An emergency stop button stands upright in a niche at the rear edge of a robot's roof, and this part forms the niche. Heights are from the floor, lengths from the robot's middle. The 3.3 mm ABS shell has its roof at 288 mm, rounded into the tail at 50 mm radius; tail and rounding lean forward by 2.5 degrees, and the tail's outside lies at 330 mm where the niche begins. The opening is 106.6 mm wide, starts 269.7 mm back, runs out through the tail, and ends below at a routed edge 238.9 mm high. The button's axis is at 305 mm. It needs a 22.3 mm hole, its head is 40 mm across and rises 39 mm, and its stem is 13 mm long with a 6 mm nut. A palm may strike it with 250 N from above. Nothing may rise over the roof, where a lidar looks across. Yearly need: 60.

The blow decides the shape. The floor's rear stands on the routed edge of the tail's wall, which takes the palm edgewise; the side walls hang from the lip, which the blow presses onto the roof's rounded edge. So a central blow pulls no glue line open. The floor is 5 mm thick: between the niche's front wall and the tail, 250 N bends it with about 3.5 N m, or 11 MPa beside the button's hole, which PA12 bears easily. Five millimetres also leave 8 mm of the stem for the nut.

With the floor's top at 244 mm, the head ends at 283 mm, below the roof. The niche is 100 mm wide inside, 30 mm free on each side of the head, and open to the rear, so a hand reaches it from above and behind.

A lip 8 mm wide and 2 mm thick lies on the shell's outside, follows the rounded edge and hides the routed gap there; it carries the glue. That curved fit, at 60 a year, is why the part is printed and then painted.

The part in CadQuery (millimetres):

```python
"""Stop well. In the product's frame. Its floor stands on the tail's wall, which takes a palm's blow edgewise; its lip lies on the shell's outside."""

import math
import cadquery as cq

LIDAR_Y = 218
NOSE, NOSE_FLAT = 344, 85
SKIRT_Z, ROOF_Z, ROOF_R = 28, 288, 50
NOSE_DRAFT, SIDE_DRAFT = 2.5, 1.2
STEP = 5
GLUE = 0.15  # bond line under everything that is glued to the shell
STOP_Y, STOP_Z = 305, 244
NICHE_W, NICHE_Y, NICHE_R, NICHE_WALL, NICHE_FLOOR, NICHE_LIP = 106, 270, 12, 3, 5, (8, 2)
STOP_D = 22


def sin(degrees):
    return math.sin(math.radians(degrees))


def cos(degrees):
    return math.cos(math.radians(degrees))


def draft(heading):
    return SIDE_DRAFT + (NOSE_DRAFT - SIDE_DRAFT) * cos(heading) ** 2


def lean(heading, z):
    return (z - SKIRT_Z) * math.tan(math.radians(draft(heading)))


STOP = cq.Plane(origin=(0, STOP_Y, STOP_Z), xDir=(0, 1, 0), normal=(0, 0, 1))


def niche(z, height, grow=0):
    """It runs out through the tail."""
    return (
        cq.Workplane("XY")
        .box(NICHE_W + 2 * grow, NOSE - NICHE_Y + 2 * NICHE_R, height, centered=(True, False, False))
        .edges("|Z")
        .fillet(NICHE_R + grow)
        .translate((0, NICHE_Y - grow, z))
    )


def tail_edge(out):
    """The body round the middle of the roof's rear edge, grown by so much."""
    r, knee = ROOF_R + out, ROOF_Z - ROOF_R
    edge = [(NOSE - STEP - ROOF_R + r * cos(a) - lean(0, knee + r * sin(a)), knee + r * sin(a)) for a in range(0, 91, 15)]
    return (
        cq.Workplane("YZ")
        .spline(edge)
        .lineTo(LIDAR_Y, knee + r)
        .lineTo(LIDAR_Y, knee - ROOF_R)
        .lineTo(NOSE - STEP + out - lean(0, knee - ROOF_R), knee - ROOF_R)
        .close()
        .extrude(NOSE_FLAT, both=True)
    )


(wide, thick), low = NICHE_LIP, STOP_Z - NICHE_FLOOR
well = (
    cq.Workplane("XY")
    .box(NICHE_W + 2 * wide, NOSE - NICHE_Y, ROOF_Z - thick - low + wide, centered=(True, False, False))
    .edges("|Y")
    .fillet(wide / 2)
    .translate((0, NICHE_Y, low - wide))
    .cut(tail_edge(GLUE))
    .union(niche(low, ROOF_Z - low))
    .intersect(tail_edge(GLUE + thick))
    .cut(niche(STOP_Z, ROOF_R, -NICHE_WALL))
    .cut(cq.Workplane(STOP).circle(STOP_D / 2 + 0.15).extrude(2 * NICHE_FLOOR, both=True))  # 22.3, IEC 60947-5-1
)

result = well
```
